This link joins the shoulder of a SCARA robot to its elbow, 350 mm away. 120 a year, indoors.

Datum: shoulder axis; z from the base's top.

- Shoulder reducer: ring 110 mm, top face at z = 47, twelve M4 threads on 102 mm.
- Elbow reducer: ring 90 mm, lower face at z = 44, twelve M3 threads on 84 mm, facing down.
- Each reducer needs an M32 × 1.5 service port on its axis.
- Below: round the shoulder axis, a fixed ring of 124 mm, up to z = 14; a fixed stop between radii 64 and 86.5, up to z = 26; beyond radius 89, a block up to z = 14.
- Above: the outer arm's neck, from z = 74.
- A 22 mm stop pin at x = 75 takes 23 kN sideways at z = 14.
- An elbow stop, 22 × 36 mm, stands on top at x = 225.
- Shoulder torque 127 N m; twist from the outer arm 24 N m.
- A separate sheet may close the underside.

Twist and the stop's blow shape this arm more than its weight does. I mill it from 6061, 58 mm high and 90 mm wide, with round bosses of 125 and 127 mm over the reducers.

Three pockets from below leave 3.5 mm walls and ribs. A recess and fourteen M4 threads take a closing sheet, because a closed box resists twist far better than a channel. Under the elbow stop the roof is 20 mm thick, and a pocket 4 mm deep takes that stop's side load off its screws.

The shoulder ring enters from below and is screwed from above; the elbow ring goes the other way. So both sets of screws stay within reach.

A groove 13 mm deep, out to radius 88, passes over the fixed stop with 2 mm to spare above it and 1.5 mm at its sides. The pin sits 25 mm deep: 23,000 / (22 × 25) = 42 MPa on average. Tilting raises this to about 310 MPa at the edge, which may bruise in a full-speed crash.

CAD program (CadQuery, mm):

```python
"""Inner arm. The shoulder axis is at x = y = 0; z = 0 is the arm's underside, 15 mm above the base's top."""

import math
import cadquery as cq

INNER_LENGTH = 350
PITCH = {3: 0.5, 4: 0.7, 5: 0.8, 6: 1.0, 10: 1.5}
CLEAR = {3: 3.4, 4: 4.5, 5: 5.5, 6: 6.6, 10: 11}
SINK = {3: 6.5, 4: 8, 5: 9.5, 6: 11}
LEAD_IN, EDGE = 0.5, 0.8
BASE_TOP = 235


def both(points):
    """The points and their mirror images across x = 0."""
    return [(s * x, y) for x, y in points for s in (1, -1)]


def pair(points):
    """The points and their mirror images across y = 0."""
    return [(x, s * y) for x, y in points for s in (1, -1)]


def polar(radius, angle):
    return radius * math.cos(math.radians(angle)), radius * math.sin(math.radians(angle))


def ring(diameter, count, start=0, centre=(0, 0)):
    return [tuple(c + v for c, v in zip(centre, polar(diameter / 2, start + 360 * k / count))) for k in range(count)]


STOP_RADIUS = 75
STOP_D = 22
STOP_CORNER = 3
STOP_PLAY = 0.05
SIZE_25 = dict(spline=85, spline_t=11, bore=63, outer=110, length=36, screw=4, inner_holes=ring(76, 12), outer_holes=ring(102, 12, 15), seals=(66, 90))
SIZE_20 = dict(spline=70, spline_t=9.5, bore=50, outer=90, length=32, screw=3, inner_holes=ring(62, 12), outer_holes=ring(84, 12, 15), seals=(53, 74))
PORT_THREAD = 32
ADAPTER_T = 14
SHOULDER_SPIGOT_H = 3
J1_FACE = BASE_TOP - SHOULDER_SPIGOT_H
J1_OUTPUT = J1_FACE + ADAPTER_T + SIZE_25["length"]
ARM_BOTTOM, ARM_H, ARM_HALF, ARM_WALL = 250, 58, 45, 3.5
SHOULDER_D, ELBOW_D, BLEND = 125, 127, 10
GROOVE_R, GROOVE_H = 88, 13
ARM_POCKETS = [(93, 206.5, ARM_WALL), (210, 244, 20), (247.5, 286, ARM_WALL)]  # from below: start, end and roof, which is thick under the elbow stop
FLOOR_X, FLOOR_SIZE, FLOOR_RECESS, FLOOR_PITCH = (ARM_POCKETS[0][0] + ARM_POCKETS[-1][1]) / 2, (199, 86.6), 4.5, 37.5  # closes the arm to a box
FLOOR_SCREWS = pair([(FLOOR_PITCH * (k - 2.5), 38) for k in range(6)]) + both([(2.5 * FLOOR_PITCH, 0)])
CAP_WELL, ELBOW_RECESS, ELBOW_WEB = 20, 2, 8
CAP_D = 118
CAP_SPIGOT = 88
CAP_SCREWS = ring(104, 2)
ELBOW_CAP_SCREWS = ring(110, 4)
STOP_X, STOP_SIZE, STOP_SLANT, STOP_SCREWS = 225, (22, 36, 17), 15, pair([(-3.5, 8.5)])  # its ends are turned toward the outer arm's flank
STOP_POCKET = 4  # the arm takes the blow on the wall of this pocket
PIN_SEAT = 25
J2_FACE = 325
J2_OUTPUT = J2_FACE - ADAPTER_T - SIZE_20["length"]


def from_top(points, z, centre=(0, 0)):
    return cq.Workplane("XY", origin=(*centre, z)).pushPoints(points)


def from_below(points, z, centre=(0, 0)):
    plane = cq.Plane(origin=(*centre, z), xDir=(1, 0, 0), normal=(0, 0, -1))
    return cq.Workplane(plane).pushPoints([(x, -y) for x, y in points])


def drilled(places, diameter, depth):
    return places.circle(diameter / 2).extrude(-depth)


def tapped(places, size, depth):
    return drilled(places, size, depth).union(drilled(places, size - PITCH[size], depth + 2 * PITCH[size]))


def counterbored(places, size, sink, depth):
    return drilled(places, SINK[size], sink).union(drilled(places, CLEAR[size], depth))


def seat(places, diameter, depth):
    lead_in = cq.Solid.makeCone(
        diameter / 2 + LEAD_IN, diameter / 2 - 0.1, LEAD_IN + 0.1, cq.Vector(0, 0, 0), cq.Vector(0, 0, -1)
    )
    return drilled(places, diameter, depth).union(places.eachpoint(lambda place: lead_in.moved(place), True))


def hollow(plan, height):
    """A pocket with the outline of the plan, its inner corners rounded"""
    outline = plan.faces("<Z").wires().toPending().offset2D(-7.5).offset2D(7.5)
    return outline.extrude(height, combine=False)


def arm_hollow(start, end, height):
    """A pocket of the arm, with a boss left for each screw of its floor"""
    plan = (
        cq.Workplane("XY")
        .center((start + end) / 2, 0)
        .rect(end - start, 2 * (ARM_HALF - ARM_WALL))
        .extrude(1)
        .cut(from_top(FLOOR_SCREWS, 0, (FLOOR_X, 0)).circle(4.5).extrude(1))
    )
    return hollow(plan, height)


elbow, shoulder_floor, elbow_floor = (INNER_LENGTH, 0), J1_OUTPUT - ARM_BOTTOM, J2_OUTPUT - ARM_BOTTOM

# the two round ends, joined by a straight beam
beam_start = math.sqrt((SHOULDER_D / 2) ** 2 - ARM_HALF**2)
beam_end = INNER_LENGTH - math.sqrt((ELBOW_D / 2) ** 2 - ARM_HALF**2)
arm = (
    cq.Workplane("XY")
    .moveTo(beam_start, ARM_HALF)
    .lineTo(beam_end, ARM_HALF)
    .threePointArc((INNER_LENGTH + ELBOW_D / 2, 0), (beam_end, -ARM_HALF))
    .lineTo(beam_start, -ARM_HALF)
    .threePointArc((-SHOULDER_D / 2, 0), (beam_start, ARM_HALF))
    .close()
    .extrude(ARM_H)
    .edges("|Z")
    .fillet(BLEND)
    .faces(">Z")
    .edges()
    .chamfer(EDGE)
)

# the groove in which the arm passes over the shoulder stop
arm = arm.cut(cq.Workplane("XY").circle(GROOVE_R).circle(SHOULDER_D / 2).extrude(GROOVE_H))

# for the floor
arm = arm.cut(
    cq.Workplane("XY")
    .center(FLOOR_X, 0)
    .rect(FLOOR_SIZE[0] + 0.4, FLOOR_SIZE[1] + 0.4)
    .extrude(FLOOR_RECESS)
    .edges("|Z")
    .fillet(6)
)
for start, end, roof in ARM_POCKETS:
    arm = arm.cut(arm_hollow(start, end, ARM_H - roof))
arm = arm.cut(tapped(from_below(FLOOR_SCREWS, FLOOR_RECESS, (FLOOR_X, 0)), 4, 9))
arm = arm.cut(drilled(from_top([(0, 0), elbow], ARM_H), PORT_THREAD, ARM_H))  # tapped for the port plugs

# shoulder: the reducer's outer ring enters from below, its screws from above
arm = (
    arm.cut(seat(from_below([(0, 0)], 0), SIZE_25["outer"], shoulder_floor))
    .cut(seat(from_top([(0, 0)], ARM_H), CAP_SPIGOT, CAP_WELL))
    .cut(counterbored(from_top(SIZE_25["outer_holes"], ARM_H), 4, ARM_H - shoulder_floor - 10, ARM_H - shoulder_floor))
    .cut(tapped(from_top(CAP_SCREWS, ARM_H), 4, 9))
)

# elbow: the ring enters from above, its screws from below
elbow_plan = (
    cq.Workplane("XY", origin=(*elbow, 0))
    .circle(CAP_D / 2 - 1)
    .extrude(1)
    .cut(from_top(ELBOW_CAP_SCREWS, 0, elbow).circle(4.5).extrude(1))
)
arm = (
    arm.cut(seat(from_top([elbow], ARM_H), SIZE_20["outer"], ARM_H - elbow_floor))
    .cut(drilled(from_below([elbow], 0), CAP_D + 1, ELBOW_RECESS))
    .cut(hollow(elbow_plan, elbow_floor - ELBOW_WEB))
    .cut(drilled(from_below(SIZE_20["outer_holes"], elbow_floor - ELBOW_WEB, elbow), CLEAR[3], ELBOW_WEB))
    .cut(tapped(from_below(ELBOW_CAP_SCREWS, ELBOW_RECESS, elbow), 3, 7.5))
)

# elbow stop
width, length, _ = STOP_SIZE
short_half = length / 2 - width * math.tan(math.radians(STOP_SLANT))
stop_pocket = (
    cq.Workplane("XY", origin=(STOP_X, 0, ARM_H - STOP_POCKET))
    .polyline([(-width / 2, -length / 2), (width / 2, -short_half), (width / 2, short_half), (-width / 2, length / 2)])
    .close()
    .offset2D(STOP_PLAY, "intersection")
    .extrude(STOP_POCKET)
    .edges("|Z")
    .fillet(STOP_CORNER + STOP_PLAY)
)
arm = arm.cut(stop_pocket).cut(tapped(from_top(STOP_SCREWS, ARM_H - STOP_POCKET, (STOP_X, 0)), 5, 11))

# shoulder stop pin
arm = arm.cut(seat(from_below([(STOP_RADIUS, 0)], GROOVE_H), STOP_D, PIN_SEAT)).cut(
    tapped(from_below([(STOP_RADIUS, 0)], GROOVE_H + PIN_SEAT), 6, 12)
)

result = arm
```
